- Turns a tail joint of a robot fish. It sits on the joint's pivot and is driven by an equal gear on a servo.
- Mating gear: module 1, 20 teeth, 20° pressure angle, 6 mm wide, on parallel axes 20 mm apart, lower faces level.
- Pivot: 8 mm stainless, with a flat 3.4 mm from its axis, centred 9.25 mm above the gear's lower face.
- Headroom above the lower face: 12.9 mm, up to a fixed ring.
- Torque 0.38 N m rated, 0.95 N m peak, reversing at about 0.5 Hz; swing ±35°.
- Dry, closed room, lightly greased. It must come off with a hex key from the side.
- Six a year.

The mate fixes module 1 and 20 teeth. At 0.95 N m the teeth carry 950 / 10 = 95 N. Over a 6 mm face that is 95 / (6 × 1 × 0.32) = 49 MPa at the root, so free-cutting brass is strong enough. It also turns and hobs easily and runs well with little grease.

The teeth are cut 0.12 mm thin for backlash, since the centres depend on milled plastic.

A hub 15 mm across and 6.5 mm long stands on the teeth and carries the M3 set screw. Its wall is 3.5 mm, or seven threads, and a 4 mm screw stays inside it when it bears on the flat. The hub is narrower than the 17.5 mm root circle, so the hob runs out freely over it. In all the gear is 12.5 mm high, which leaves 0.4 mm under the ring.

The model, in FreeCAD:

```python
"""Pivot gear."""

import math
import FreeCAD as App
import Part
from FreeCAD import Vector

PIVOT_D = 8
LEAD_IN = 0.4
MODULE = 1
TEETH = 20
BACKLASH = 0.12
FACE = 6
HUB = (15, 6.5)


def drill(d, depth, place, direction=Vector(0, 0, -1)):
    """A flat-ended hole down from a place."""
    return Part.makeCylinder(d / 2, depth, place, direction)


def lead_in(d, place, size=LEAD_IN):
    """A chamfer at the mouth of a hole at a place."""
    return Part.makeCone(d / 2 - 0.2, d / 2 + size + 0.2, size + 0.4, place - Vector(0, 0, size + 0.2))


BREAK = 0.3


def gear_face():
    """Involute teeth of 20 degrees, one of them on +x."""
    pitch, angle = MODULE * TEETH / 2, math.radians(20)
    base, root, tip = pitch * math.cos(angle), pitch - 1.25 * MODULE, pitch + MODULE
    involute = lambda a: math.tan(a) - a
    half = lambda r: (math.pi * MODULE / 2 - BACKLASH) / (2 * pitch) + involute(angle) - involute(math.acos(min(base / r, 1)))
    polar = lambda r, a: Vector(r * math.cos(a), r * math.sin(a), 0)
    edges = []
    for k in range(TEETH):
        a, step = 2 * math.pi * k / TEETH, 2 * math.pi / TEETH
        up, down = ([polar(r, a + way * half(r)) for r in (root, base, pitch + 0.2, tip)] for way in (-1, 1))
        curves = [
            Part.LineSegment(up[0], up[1]),
            Part.Arc(up[1], up[2], up[3]),
            Part.Arc(up[3], polar(tip, a), down[3]),
            Part.Arc(down[3], down[2], down[1]),
            Part.LineSegment(down[1], down[0]),
            Part.Arc(down[0], polar(root, a + step / 2), polar(root, a + step - half(root))),
        ]
        edges += [c.toShape() for c in curves]
    return Part.Face(Part.Wire(edges))


face = FACE
hub = HUB
bore = PIVOT_D

teeth = gear_face()
gear = teeth.extrude(Vector(0, 0, face))
gear = gear.fuse(Part.makeCylinder(hub[0] / 2, face + hub[1])).removeSplitter()

top = Vector(0, 0, face + hub[1])
gear = gear.cut(drill(bore, face + hub[1], top))
gear = gear.cut(lead_in(bore, top, BREAK))
gear = gear.cut(drill(3, hub[0], Vector(0, -hub[0], face + hub[1] / 2), Vector(0, 1, 0)))

result = gear
Part.show(result)
```
